The height dial on top of our mower is a flat green disc, 70 mm across, that wet fingers can't hold well. Give it a grip that folds up by 90° for turning and otherwise lies flush.

Datum: the dial's axis, z 0 at its underside; its top is at z 10.5. Half of the dial (x < 0) is sunk to z 4.8 between radius 22.9 and its rim. Two 3 mm pins lie on the y axis at z 6.3, fixed in the dial, and stand free from y ±27 to ±35. Round them the dial has pockets 9.2 mm wide that go down to z 1.8. Inside y ±27 each pin is held by a post of the dial, 7.8 mm wide and rounded on top, which stands in the sunk half up to z 9.9.

Turning takes up to 0.6 N m. It lives in sun and rain and has to match the dial's colour. Plan for 20,000 a year.

The grip fills the sunk half, so it is a half ring, 5.5 mm thick, from radius 23.2 to 34.9 mm. Its top is flush at z 10.5. I mould it in ASA, which keeps its green in the sun.

Turned upright, it is held by both ends, about 31 mm from the axis: 0.6 N m is then about 10 N at each eye. The eyes are 8 mm across and 7 mm long, with a 3.25 mm bore that turns freely on the pins. They leave 2.4 mm of plastic round the bore and fit the pockets with 0.5 mm below.

To fold the grip up, a fingernail reaches under its top from the rim, through an opening in the outer wall. This is 16 mm wide at the wall's middle (x -35) and runs from the underside up to z 8.3, 3.5 mm above the sunk face; the mould needs no slide for it. The bevel along the inner edge, 2.5 mm wide and 1.5 mm deep, can't do this: it faces upward and the gap below it is only 0.5 mm wide, so a nail finds nothing to lift there. The underside is hollowed to leave a 2.2 mm top, which avoids sink marks on most of the visible face. Beside the eyes the hollow runs on to x -4, between y ±29.5 and the outer wall, because ends left solid from x -7 would be up to 5.5 mm thick and sink. That leaves 2.5 mm beside the bore. By each bore the plastic is still 3.6 mm thick at one spot under the top, where a faint mark may show. The mould's parting steps up to the axis of the eyes, and two side pins core their bores.

The part in CadQuery (millimetres):

```python
"""Dial grip."""

import math
import cadquery as cq

THIN = 2.2  # wall of the small mouldings
DRAFT = 1.5
DIAL_R = 35
DIAL_H = 10.5
DIAL_CENTRE_R = 21
GRIP_H, GRIP_AXIS_Z, GRIP_PIN_D, GRIP_BEVEL = 5.5, 6.3, 3, (2.5, 1.5)


def tan(degrees):
    return math.tan(math.radians(degrees))


def prism(x0, x1, y0, y1, start, end, draft=DRAFT):
    """A rectangle drawn at start and extruded to end, narrowing by the draft on the way."""
    inset = (end - start) * tan(draft)
    return (
        cq.Workplane("XY", origin=((x0 + x1) / 2, (y0 + y1) / 2, start))
        .rect(x1 - x0, y1 - y0)
        .workplane(offset=end - start)
        .rect(x1 - x0 - 2 * inset, y1 - y0 - 2 * inset)
        .loft(ruled=True)
    )


def turned(profile):
    """A profile of (radius, height) points revolved about the Z axis."""
    return cq.Workplane("XZ").polyline(profile).close().revolve(360, (0, 0), (0, 1))


def ring_sector(r0, r1, z0, z1, x_to, draft=DRAFT):
    """The part of a ring that lies at x < x_to."""
    slope = (z1 - z0) * tan(draft)
    ring = turned([(r0, z0), (r1, z0), (r1 - slope, z1), (r0 + slope, z1)])
    return ring.intersect(prism(-60, x_to, -60, 60, z0 - 1, z1 + 1, draft))


floor = DIAL_H - GRIP_H
inner_r = DIAL_CENTRE_R + 2.2

grip = (
    turned([(0, floor), (DIAL_R - floor * tan(DRAFT), floor), (DIAL_R - DIAL_H * tan(DRAFT), DIAL_H), (0, DIAL_H)])
    .faces(">Z")
    .edges()
    .fillet(1.6)
)
grip = (
    grip.cut(turned([(0, floor - 1), (inner_r, floor - 1), (inner_r + (GRIP_H + 2) * tan(DRAFT), DIAL_H + 1), (0, DIAL_H + 1)]))
    .cut(prism(-0.1, 50, -50, 50, floor - 1, 20, -DRAFT))
    .cut(prism(-4.5, 1, -DIAL_CENTRE_R - 6.4, DIAL_CENTRE_R + 6.4, floor - 1, 20, -DRAFT))
)

# bevel along the inner edge
grip = grip.cut(
    turned([(0, DIAL_H - GRIP_BEVEL[1]), (inner_r, DIAL_H - GRIP_BEVEL[1]), (inner_r + GRIP_BEVEL[0], DIAL_H), (0, DIAL_H)])
)

hollow = ring_sector(DIAL_CENTRE_R + 4.2, DIAL_R - 2, floor - 1, DIAL_H - THIN, -4)
hollow = hollow.cut(prism(-7, 1, -29.5, 29.5, floor - 2, DIAL_H, -DRAFT))  # past x -7 it runs on only beside the eyes
grip = grip.cut(hollow)
grip = grip.cut(prism(-DIAL_R - 1, 5 - DIAL_R, -8.2, 8.2, floor - 1, DIAL_H - THIN, 3))  # lets a fingernail under the top

eye_y = DIAL_CENTRE_R + 6.2
eye = (
    cq.Workplane("XY", origin=(0, 0, GRIP_AXIS_Z))
    .polyline([(0, eye_y), (4, eye_y + 0.15), (4, eye_y + 6.85), (0, eye_y + 7)])
    .close()
    .revolve(360, (0, 0), (0, 1))
)
grip = grip.union(eye).union(eye.mirror("XZ"))

pin_hole = cq.Workplane("XZ", origin=(0, 0, GRIP_AXIS_Z)).circle((GRIP_PIN_D + 0.25) / 2).extrude(50, both=True)
result = grip.cut(pin_hole)
```
